Each hull of a small rover has a control board of 184 × 76 mm, and this part carries it over the hull's floor, with the board's underside 24 mm up. Taking the middle of the board as datum, the board's holes for M3 lie at (±86, ±32) and (−10, ±18) mm, and the floor offers M4 screws from below at ±111 on the long axis; a battery's holder ends 44 mm to one side, and the hull's walls stand 148 to either side. Plugs are pushed onto the board from above, bumps reach 2 g, fine dust settles on the floor, and the yearly need is four.

The board has to stand off the floor and be pushed on from above, so I want a stiff bridge that can be bolted from outside. A hat section does it: 1.5 mm 5052-H32, laser cut and bent four times, 84 mm long.

The top is 199 mm wide and 17.8 above the floor. Pressed-in standoffs rise another 6.5 mm and bring the board to its height. There are six, two of them near the middle, so that a plug pushed home there bears on the deck and not on the board alone. The board still bows a little with the deck, whose top is flat sheet over the 196 mm between the legs: with I = 84 × 1.5³ / 12 = 23.6 mm⁴ and its ends held, a push of 50 N in the middle bends it by 50 × 196³ / (192 × 70,000 × 23.6) = 1.2 mm.

The feet reach out to ±119 mm and hold M4 clinch nuts at ±111, outside the legs. The screws come up through the floor, so the deck and board go in as a finished unit and no tool has to reach under them. At 84 mm the deck covers the board's 76 and stays 2 mm clear of the battery's holder.

The model, in FreeCAD:

```python
"""Board deck."""

import FreeCAD as App
import Part
from FreeCAD import Vector

SKIN = 1.2
LIGHT = 1.5
BEND_R = 2
FLOOR_Z = 165
SOLE_Z = FLOOR_Z + SKIN         # top of the floor
DECK_L = 84
DECK_X = 98
DECK_FOOT_X = 119
DECK_SCREW_X = 111
DECK_TOP = 184
BOARD_HOLES = [(x, k * y) for x, y in ((-86, 32), (-10, 18), (86, 32)) for k in (-1, 1)]
CLINCH = {4: (5.4, 7.9), 5: (6.4, 8.7)}
STANDOFF_HOLE = {3: 4.2, 4: 7.1}
BOTH = (-1, 1)


def down(spots, d, top, depth):
    """Holes that go down from the height top."""
    return [Part.makeCylinder(d / 2, depth, Vector(x, y, top - depth)) for x, y in spots]


def round_bends(shape, corners, radius):
    """Rounds the edges along y that pass through the (x, z) corners, on both sides of the deck."""
    centres = [Vector(k * x, 0, z) for x, z in corners for k in BOTH]
    edges = [e for e in shape.Edges
             if any(e.CenterOfMass.distanceToPoint(c) < 0.01 for c in centres)]
    return shape.makeFillet(radius, edges)


DECK_H = DECK_TOP - SOLE_Z
spots = BOARD_HOLES
d = STANDOFF_HOLE[3]

# the two faces of the bent sheet, from the middle to the foot
half = [(DECK_X, DECK_H - LIGHT), (DECK_X, 0), (DECK_FOOT_X, 0)]
other = [(DECK_X + LIGHT, DECK_H), (DECK_X + LIGHT, LIGHT), (DECK_FOOT_X, LIGHT)]
outline = [(-x, z) for x, z in half[::-1]] + half + other[::-1] + [(-x, z) for x, z in other]
points = [Vector(x, -DECK_L / 2, z) for x, z in outline]
sheet = Part.Face(Part.makePolygon(points + points[:1])).extrude(Vector(0, DECK_L, 0))

# inside and outside of the bends
sheet = round_bends(sheet, [half[0], other[1]], BEND_R)
sheet = round_bends(sheet, [half[1], other[0]], BEND_R + LIGHT)

holes = down([(k * DECK_SCREW_X, 0) for k in BOTH], CLINCH[4][0], LIGHT, LIGHT) + down(spots, d, DECK_H, LIGHT)
result = sheet.cut(holes)
Part.show(result)
```
